A gym machine's seat slides in an upright sleeve, which this strut holds out behind the machine's column. The sleeve is 80 mm wide, 60 mm deep from front to back and 166 mm long. On a line square to the sleeve through its middle, the column's rear face is 242 mm from the sleeve's axis, and that face is 2.5° out of parallel with the sleeve. The column is 75 mm wide, and an 8 mm hole in its rear face, on that same line, lets the air out of the strut in welding. A sitter puts 1,500 N on the seat, and the strut has to carry it without yielding at 1.5 times that. Yearly need: 300, for indoor use with sweat and daily wiping.

The strut is a cantilever. With the load taken at the sleeve's axis, its root sees 1,500 × 242 = 363 N·m.

I lay a 75 × 50 × 3 box tube flat, 75 across and 50 high. It then matches the column's width and sits within the sleeve's 80. In that position its section modulus is about 11,200 mm³, so the stress is 32 MPa, or 49 at 1.5 times the load. The flat tube also gives a wide weld against a sitter who leans to one side.

The length is 242 less half the sleeve's depth, so 212 on the centreline. The end at the sleeve is sawn square and the end at the column at 2.5°, and both close up for a weld all round. S235 welds readily, and powder coat covers the finished frame.

The model, in OpenSCAD:

```openscad
// Seat strut. The origin is the middle of the column end; x runs to the sleeve, y up and z across the machine.

$fn = 96;

DEEP = 75;
THIN = 50;
WALL = 3;
CORNER = 5;
SLEEVE_WIDTH = 60;
PLATE = 8;
CLEARANCE = 15;
REAR_X = 860;
COLUMN_SLOPE = 95;
SLEEVE_CENTRE = [1103, 370];
SEAT_TILT = 7.5;

function polar(length, angle) = length * [cos(angle), sin(angle)];

// Where the line through p at angle a crosses the line through q at angle b.
function meet(p, a, q, b) = p + polar(cross(q - p, polar(1, b)) / sin(b - a), a);

RAIL_Y = CLEARANCE + DEEP / 2;
BASE_Y = RAIL_Y + THIN / 2 + PLATE;
COLUMN_FOOT = [REAR_X, BASE_Y];
STRUT_ROOT = meet(SLEEVE_CENTRE, SEAT_TILT, COLUMN_FOOT + polar(THIN / 2, COLUMN_SLOPE - 90), COLUMN_SLOPE);
LENGTH = norm(SLEEVE_CENTRE - STRUT_ROOT) - SLEEVE_WIDTH / 2;
MITRE = SEAT_TILT - COLUMN_SLOPE + 90;

module rounded_rect(w, h, r) {
    offset(r = r)
        square([w - 2 * r, h - 2 * r], center = true);
}

module tube() {
    translate([-DEEP, 0, 0])
        rotate([90, 0, 90])
            linear_extrude(height = LENGTH + DEEP)
                difference() {
                    rounded_rect(THIN, DEEP, CORNER);
                    rounded_rect(THIN - 2 * WALL, DEEP - 2 * WALL, CORNER - WALL);
                }
}

// The start is mitred to sit against the sloping column
lean = DEEP * tan(MITRE);

module waste() {
    linear_extrude(height = 2 * DEEP, center = true)
        polygon([[-lean, -DEEP], [lean, DEEP], [-2 * DEEP, DEEP], [-2 * DEEP, -DEEP]]);
}

difference() {
    tube();
    waste();
}
```
